- Two of these lie face to face and drive a single-bearing generator from a diesel flywheel, while giving way to small errors of alignment.
- Datum: crankshaft axis.
- Flywheel, SAE size 18: recess 571.5 mm in diameter, six M16 threads on a 542.9 mm circle, the first at 30 degrees. Its floor supports the pair outside 300 mm diameter.
- Generator hub: flange 254 mm, eight M20 screws on a 212 mm circle, the first at 22.5 degrees; centring spigot 159.9 mm in diameter and 5.5 mm long.
- Torque 6,050 N m at 1,500 rpm, shared by the two.
- Oil mist, up to about 80 °C.
- 240 a year.

Each disc carries 3,025 N m but should bend easily, so it is thin: 3 mm of S355. Stiffness goes with the cube of thickness, so two such discs are a quarter as stiff in bending as a single 6 mm one.

The weakest ring is the hub's bolt circle. Between eight 20.5 mm holes it keeps 502 x 3 = 1,506 mm2, and 3,025 / 0.106 = 28.5 kN gives 19 MPa.

The disc is laser-cut with stock on rim and bore. Both are then turned in one set-up, because they centre the rotor on the crankshaft: 571.4 mm outside for the flywheel's recess, and 160 mm inside for the hub's spigot. The flywheel screws have 17 mm holes, since the rim does the centring. Blackening protects against rust without a paint layer that would settle under the screws.

The part in build123d (millimetres):

```python
"""Coupling disc. SAE disc 18."""

import math
from build123d import *

def circle_of(d, count, start=0, u=0, v=0):
    turns = [math.radians(start + 360 * k / count) for k in range(count)]
    return [(u + d / 2 * math.cos(a), v + d / 2 * math.sin(a)) for a in turns]


SAE_RECESS = 571.5
DISC_BOLTS = circle_of(542.9, 6, 30)
DISC_T = 3
HUB_BOLTS = circle_of(212, 8, 22.5)
DISC_BORE = 160


def disc(d, u=0, v=0):
    return Face(Wire.make_circle(d / 2, Plane((u, v, 0))))


def pierced(face, holes):
    return Face(face.outer_wire(), [hole.outer_wire() for hole in holes])


VIEWS = {"X": (Plane.YZ, Vector(1, 0, 0)), "Y": (Plane.XZ, Vector(0, 1, 0)), "Z": (Plane.XY, Vector(0, 0, 1))}


def pads(axis, starts, length, sketch, mode=Mode.ADD):
    """Extrudes one sketch or several along an axis, from each of the starts. A sketch is in (y, z) for X, (x, z) for Y and (x, y) for Z."""
    plane, way = VIEWS[axis]
    faces = [Pos(way * start) * (plane * face) for start in starts for face in (sketch if isinstance(sketch, list) else [sketch])]
    extrude(faces, amount=abs(length), dir=way * math.copysign(1, length), mode=mode)


def pad(axis, start, end, sketch, mode=Mode.ADD):
    pads(axis, [start], end - start, sketch, mode)


axis = "Y"
start = 0
end = DISC_T
sketch = pierced(disc(SAE_RECESS - 0.1), [disc(DISC_BORE), *(disc(17, *p) for p in DISC_BOLTS), *(disc(20.5, *p) for p in HUB_BOLTS)])

with BuildPart() as piece:
    pad(axis, start, end, sketch)

result = piece.part
```
